The upper end of a grinding spindle needs a cap that houses its wiring and brings in its cooling air.

It stands on the spindle's tail, which is 86 mm across with a spigot of 78 by 4 high. Two M4 threads in the tail lie 33.5 from the axis, opposite each other. The tail is bare aluminium and earthed. Measured from the joint face, the resolver inside reaches 7 mm up.

The cap carries three panel fittings, all M12×1 with 17 mm hexagons: motor power at 400 V, resolver and air. They point up, because the lines hang from an overhead balancer, and they reach 10 mm into the cap. The cables below them need about 80 mm of height to bend and to be plugged by hand.

Air at 1 bar fills the cap and flows on down the spindle. Abrasive dust flies all round. 400 a year.

A round pot over a round spigot is a turning job, bored from 6061 bar in one piece, so air can leak only at the joint, the fittings and the screws.

The outside continues the tail's 86 mm. The 78 bore sits on the spigot and leaves a 4 mm wall. Inside, the cap is 94 high, which leaves about 88 between fittings and tail for the cables.

The roof is 8 thick, enough for the M12×1 threads. The three fittings stand on a 20 mm radius, 35 apart, so a spanner gets round each 17 mm hexagon.

1 bar on the bore lifts the cap with 0.1 × 4,780 mm² = 480 N. Two long M4 screws from the top take 240 N each. They pass down through the room, close to the wall, and their heads are sunk in the roof. The cap is tumbled and anodised. Anodising insulates: coated all over, the cap would have no sure earth, and a chafed 400 V lead could make it live. So a plug in each counterbore masks the two 8 mm seats under the screw heads from the anodising. They stay bare, and the screws bond the cap to the earthed tail.

The part in CadQuery (millimetres):

```python
"""Spindle cap. Z points up along the spindle's axis; the joint face on the tail is at z = 79."""

import cadquery as cq

LEAD = 0.5  # lead-in chamfer
CLEARANCE = {3: 3.4, 4: 4.5, 5: 5.5, 6: 6.6, 8: 9, 10: 11, 12: 13.5, 16: 17.5}
COUNTERBORE = {3: 6, 4: 8, 5: 9.5, 6: 11, 8: 14.5, 10: 17.5, 12: 20}
FITTING = 12
SPINDLE_R = 43
CAP_BOTTOM = 79
CAP_TOP = 181
CAP_ROOF = 8
CAP_BOLT_D = 4
CAP_BOLT_SEAT = CAP_BOTTOM + 4 + 93.5

part = (
    cq.Workplane("XY", origin=(0, 0, CAP_BOTTOM))
    .circle(SPINDLE_R)
    .extrude(CAP_TOP - CAP_BOTTOM)
    .faces(">Z")
    .chamfer(1.5)
    .faces("<Z")
    .workplane()
    .hole(2 * 39, CAP_TOP - CAP_ROOF - CAP_BOTTOM)
    .faces("<Z")
    .chamfer(LEAD)
)

# the heads' seats are masked from the anodising: the screws earth the cap
part = (
    part.faces(">Z")
    .workplane(origin=(0, 0, CAP_TOP))
    .polarArray(33.5, 0, 360, 2)
    .cboreHole(CLEARANCE[CAP_BOLT_D], COUNTERBORE[CAP_BOLT_D], CAP_TOP - CAP_BOLT_SEAT)
)

part = (
    part.faces(">Z")
    .workplane(origin=(0, 0, CAP_TOP))
    .polarArray(20, 30, 360, 3)
    .hole(FITTING)
)

result = part
```
